A shipping stand for a robot rests on four upright posts of rectangular hollow section, 75 x 200 mm with 4 mm walls. Each post needs a foot that spreads its load and keeps the thin edges off the floor. It is joined to the post for good, with the post in the middle.

Stand and robot weigh 1,730 kg. On an uneven floor two posts may carry it all, 8.5 kN each. The stand is set down by crane on concrete or a lorry bed, and used again. Four per stand, 600 a year.

The foot is a plain rectangle of S235, which welds to the post without special care. It is laser cut and painted together with the frame after welding.

Its size comes from the weld. At 100 x 230 mm it stands out 12.5 mm on the post's long sides and 15 mm at the ends, which leaves a ledge for a fillet weld all round. Over that area 8.5 kN presses on the floor with 0.37 MPa, so concrete and timber are both safe.

The plate is 10 mm thick, against 4 mm for the post's wall, so a hard landing meets the thicker piece first. The corners have 3 mm radii. There are no holes, as nothing is bolted down here.

The model, in build123d:

```python
"""Foot plate."""

import math
from functools import cache
from build123d import *

ADD = Mode.ADD
ALONG_Z = Plane.XY


def corners(width, height):
    return tuple((a * width / 2, b * height / 2) for a, b in ((1, 1), (-1, 1), (-1, -1), (1, -1)))


FOOT_PLATE = (100, 230, 10)


def outline(points, on=Plane.XY):
    """A closed sketch through (x, y) or (x, y, corner radius)."""
    flat = [Vector(p[0], p[1]) for p in points]
    ends = []
    for k, p in enumerate(points):
        here, radius = flat[k], p[2] if len(p) > 2 else 0
        back, ahead = (flat[k - 1] - here).normalized(), (flat[(k + 1) % len(flat)] - here).normalized()
        half = math.acos(max(-1, min(1, back.dot(ahead)))) / 2
        run = radius / math.tan(half)
        ends.append((here + back * run, here + (back + ahead).normalized() * (radius / math.sin(half) - radius) if radius else None, here + ahead * run))
    with BuildSketch(on) as sketch:
        with BuildLine():
            for k, (start, middle, end) in enumerate(ends):
                if middle is not None:
                    ThreePointArc(start, middle, end)
                Line(end, ends[(k + 1) % len(ends)][0])
        make_face()
    return sketch.sketch


def oblong(width, height, radius=0):
    return [(x, y, radius) for x, y in corners(width, height)]


def prism(shape, start, end, on=ALONG_Z, mode=ADD, edge=0, bevel=0, taper=0):
    """Extrudes an outline, or a sketch drawn on XY, between two levels; edge rounds the rims of both ends, bevel chamfers them."""
    sketch = on.offset(start) * (outline(shape) if isinstance(shape, list) else shape)
    with BuildPart() as solid:
        extrude(sketch, abs(end - start), on.z_dir * math.copysign(1, end - start), taper=taper)
        if edge or bevel:
            rims = solid.edges().group_by(Axis(on.origin, on.z_dir))
            fillet(rims[0] + rims[-1], edge) if edge else chamfer(rims[0] + rims[-1], bevel)
    add(solid.part, mode=mode)


@cache
def make_foot_plate():
    with BuildPart() as foot:
        prism(oblong(*FOOT_PLATE[:2], 3), 0, FOOT_PLATE[2])
    return foot.part


result = make_foot_plate()
```
